Design the gear that drives the drum of a cat litter box from a 12 V gearmotor giving 0.9 N m, and 1.6 N m at the current limit. It meshes with an acetal ring of 216 teeth, module 2, 20 degrees, without profile shift, 8 mm wide; the centre distance is 232.9 mm, of which 0.3 mm is play for the ring's run-out. The motor's shaft is 6 mm across and 21 mm long from the gearbox face, with a flat that leaves 5.5 mm over its last 12 mm. The ring's mid-plane lies 13 mm from that face, and the gearbox has a boss 12 mm across and 6 mm high. Ammonia and litter dust reach the teeth. 20,000 a year.

The centre distance settles the tooth count. Without its 0.3 mm of play it is 232.6 mm; 216 + 16 teeth give 232 mm, and a profile shift of 0.3 x 2 mm makes up the rest. The shift also prevents undercut, which 16 teeth would otherwise have.

The D bore settles the material. At 1.6 N m the flat bears on about 12 x 1.66 mm with a lever of 1.1 mm: 1,600 / (1.1 x 20) = 73 MPa on average, more than acetal stands. Stainless steel takes it and resists the ammonia. Teeth, hub and D bore all run along one axis, so powder pressing forms them in one stroke at this volume.

The teeth are 8 mm wide, like the ring's. A 14 mm hub on the side away from the motor holds an M3 set screw over the shaft's flat, 19 mm from the gearbox face, where a key can reach it. That cross hole is drilled and tapped after sintering.

The part in CadQuery (millimetres):

```python
"""Pinion."""

import math
import cadquery as cq


def sin(angle):
    return math.sin(math.radians(angle))


def cos(angle):
    return math.cos(math.radians(angle))


def tan(angle):
    return math.tan(math.radians(angle))


JOINT = 205
MODULE = 2
PINION_TEETH = 16
PINION_SHIFT = 0.3
GEAR_W = 8
BACKLASH = 0.4
PINION_ANGLE = -47
MOTOR_X = JOINT - 13
SHAFT_D = 6
SHAFT_FLAT = 5.5
PINION_HUB = 7
PINION_END = 22.5
SET_SCREW_Z = 19


def turned(points):
    """A profile (r, z) revolved about the z axis."""
    return cq.Workplane("XZ").polyline(points).close().revolve(360, (0, 0), (0, 1))


def gear(teeth, shift, low, high):
    """Involute teeth of 20 degrees, the first on +x."""
    pitch = MODULE * teeth / 2
    base, root, tip = pitch * cos(20), pitch + (shift - 1.25) * MODULE, pitch + (shift + 1) * MODULE
    middle_r = pitch + shift * MODULE

    def involute(r):
        angle = math.acos(min(base / r, 1))
        return math.tan(angle) - angle

    def half(r):
        thickness = (math.pi * MODULE - BACKLASH) / 4 + shift * MODULE * tan(20)
        return math.degrees(thickness / pitch + involute(pitch) - involute(r))

    def at(r, angle):
        return (r * cos(angle), r * sin(angle))

    start = max(base, root)
    profile = cq.Workplane("XY", origin=(0, 0, low)).moveTo(*at(root, -half(root)))
    for k in range(teeth):
        middle = k * 360 / teeth
        if k > 0:
            profile = profile.lineTo(*at(root, middle - half(root)))
        if base > root:
            profile = profile.lineTo(*at(base, middle - half(base)))
        profile = (
            profile.threePointArc(at(middle_r, middle - half(middle_r)), at(tip, middle - half(tip)))
            .lineTo(*at(tip, middle + half(tip)))
            .threePointArc(at(middle_r, middle + half(middle_r)), at(start, middle + half(start)))
        )
        if base > root:
            profile = profile.lineTo(*at(root, middle + half(root)))
    return profile.close().extrude(high - low)


def shaft_bore(low, high):
    """A D that slides on the 6 mm shaft."""
    radius, flat = SHAFT_D / 2 + 0.06, SHAFT_FLAT - SHAFT_D / 2 + 0.06
    x = math.sqrt(radius**2 - flat**2)
    return (
        cq.Workplane("XY", origin=(0, 0, low))
        .moveTo(-x, flat)
        .threePointArc((0, -radius), (x, flat))
        .close()
        .extrude(high - low)
    )


def pinion_blank():
    """Along the motor's shaft, from the gearbox's face; as it leaves the furnace."""
    low, high = JOINT - MOTOR_X - GEAR_W / 2, JOINT - MOTOR_X + GEAR_W / 2
    # Turned so that a gap faces the ring gear.
    teeth = gear(PINION_TEETH, PINION_SHIFT, low, high).rotate(
        (0, 0, 0), (0, 0, 1), 180 + PINION_ANGLE + 180 / PINION_TEETH
    )
    hub = turned([(0, high), (PINION_HUB + 0.4, high), (PINION_HUB, high + 0.4), (PINION_HUB, PINION_END), (0, PINION_END)])
    lead_in = turned([(0, low), (SHAFT_D / 2 + 0.5, low), (SHAFT_D / 2 + 0.2, low + 0.3), (0, low + 0.3)])
    return teeth.union(hub).cut(shaft_bore(low, PINION_END)).cut(lead_in)


set_screw = cq.Workplane("XZ", origin=(0, 0, SET_SCREW_Z)).circle(3 / 2).extrude(-PINION_HUB - 1)
pinion = pinion_blank().cut(set_screw)  # M3, over the shaft's flat

result = pinion
```
